People and toolboxes will touch this piece first: the soft front of an indoor robot's bumper. It meets what the robot's scanner sees, 400 mm up, at up to 0.25 m/s, but anything lower, such as a small toolbox, at up to the full 1.05 m/s. The robot weighs 29 kg, and its drives brake with 168 N at most.

Heights are from the floor, radii about one centre on the robot's centreline. The band is glued to a moving plate, 6 mm thick, from height 43 to 49, whose front edge has a radius of 495. It works between two fixed plates at heights 33 and 59, which are 500 mm wide with front edges on a radius of 490. It moves straight back 12 mm and must not rub on them or let them touch first. It should also cover the tyres behind, whose outer faces are 250 mm from the centreline.

Fourteen fixed spacers stand on a radius of 470, spaced 4.55° and symmetrical, with feet 10 mm round. The band must pass them as it moves. Only light springs return it. Ten a year.

It should be soft to a shin and hold its shape over half a metre, so I use a firm closed-cell foam. The outline is cut from a slab; height and groove are then milled from one zero, so the band sits level between the plates.

Its face has a radius of 507. That leads the fixed plates by 17 mm from end to end and by 5 mm after the full 12 mm of travel. It is 504 mm wide, 2 mm past each tyre, with its front corners rounded 4 mm.

The travel suits 0.25 m/s: the bumper's switches open after 2 mm, and the robot then brakes in 29 × 0.25² / (2 × 168) = 0.0054 m, which makes 7.4 mm of the 12 mm. From 1.05 m/s it needs 0.095 m, so the fixed plates' edges strike too once the 12 mm of travel and 5 mm of foam are used up. The robot must be held to 0.25 m/s wherever something too low for the scanner may stand in its way.

The gap between the plates is 26 mm. At 23 mm high the band has 1.5 mm free above and below, so light springs can return it.

The moving plate is let into a groove 6 mm high and 13 mm deep, which gives glue on both faces. At the back, notches 13 mm wide pass the spacers' feet with 1.5 mm on each side.

CAD program (FreeCAD, mm):

```python
"""Bumper band. It leads the plates by 17 from end to end. The slider (the moving plate) is let into its groove; the notches pass the spacers as it gives way.

z = 0 is the band's underside, 34.5 above the floor; x points forward, and the arcs' centre lies at x = -270."""

from math import cos, radians, sin, sqrt

import FreeCAD as App
import Part
from FreeCAD import Vector

sides = (-1, 1)  # right, left
bumper_w = 500
bumper_travel = 12
arc_x = -270
screw_arc = 470
band_arc = (482, 507)
slider_arc = (452, 495)
spacer_count, spacer_step = 14, 4.55
spacers = [(arc_x + screw_arc * cos(a), screw_arc * sin(a)) for a in (radians((k - (spacer_count - 1) / 2) * spacer_step) for k in range(spacer_count))]
spacer_foot_d = 10
slider_t = 6
band_w, band_corner, band_notch = bumper_w + 4, 4, spacer_foot_d + 3
band_h = 23


def arc_at(radius, y, centre=arc_x):
    """The point at y on a bumper arc."""
    return Vector(centre + sqrt(radius**2 - y**2), y, 0)


def notch(x, y):
    """The room that a spacer at (x, y) takes up over the bumper's travel."""
    r = band_notch / 2
    front = x + bumper_travel
    outline = Part.Wire([
        Part.LineSegment(Vector(x, y - r, 0), Vector(front, y - r, 0)).toShape(),
        Part.Arc(Vector(front, y - r, 0), Vector(front + r, y, 0), Vector(front, y + r, 0)).toShape(),
        Part.LineSegment(Vector(front, y + r, 0), Vector(x, y + r, 0)).toShape(),
        Part.Arc(Vector(x, y + r, 0), Vector(x - r, y, 0), Vector(x, y - r, 0)).toShape(),
    ])
    return Part.Face(outline).extrude(Vector(0, 0, band_h))


inner, outer = band_arc
inner_right, inner_left = [arc_at(inner, s * band_w / 2) for s in sides]
outer_right, outer_left = [arc_at(outer, s * band_w / 2) for s in sides]
plan = Part.Wire([
    Part.Arc(outer_right, arc_at(outer, 0), outer_left).toShape(),
    Part.LineSegment(outer_left, inner_left).toShape(),
    Part.Arc(inner_left, arc_at(inner, 0), inner_right).toShape(),
    Part.LineSegment(inner_right, outer_right).toShape(),
])
band = Part.Face(plan).extrude(Vector(0, 0, band_h))

# the upright edges at the front corners
mid_height = Vector(0, 0, band_h / 2)
front_corners = [e for e in band.Edges if any(e.CenterOfMass.distanceToPoint(p + mid_height) < 0.01 for p in (outer_right, outer_left))]
band = band.makeFillet(band_corner, front_corners)

band = band.cut([notch(x, y) for x, y in spacers])

# the slider's groove; the half turn keeps the cylinder's seam out of the band
groove = Part.makeCylinder(slider_arc[1], slider_t, Vector(arc_x, 0, (band_h - slider_t) / 2))
groove.rotate(Vector(arc_x, 0, 0), Vector(0, 0, 1), 180)
band = band.cut(groove)

result = band.removeSplitter()
Part.show(result)
```
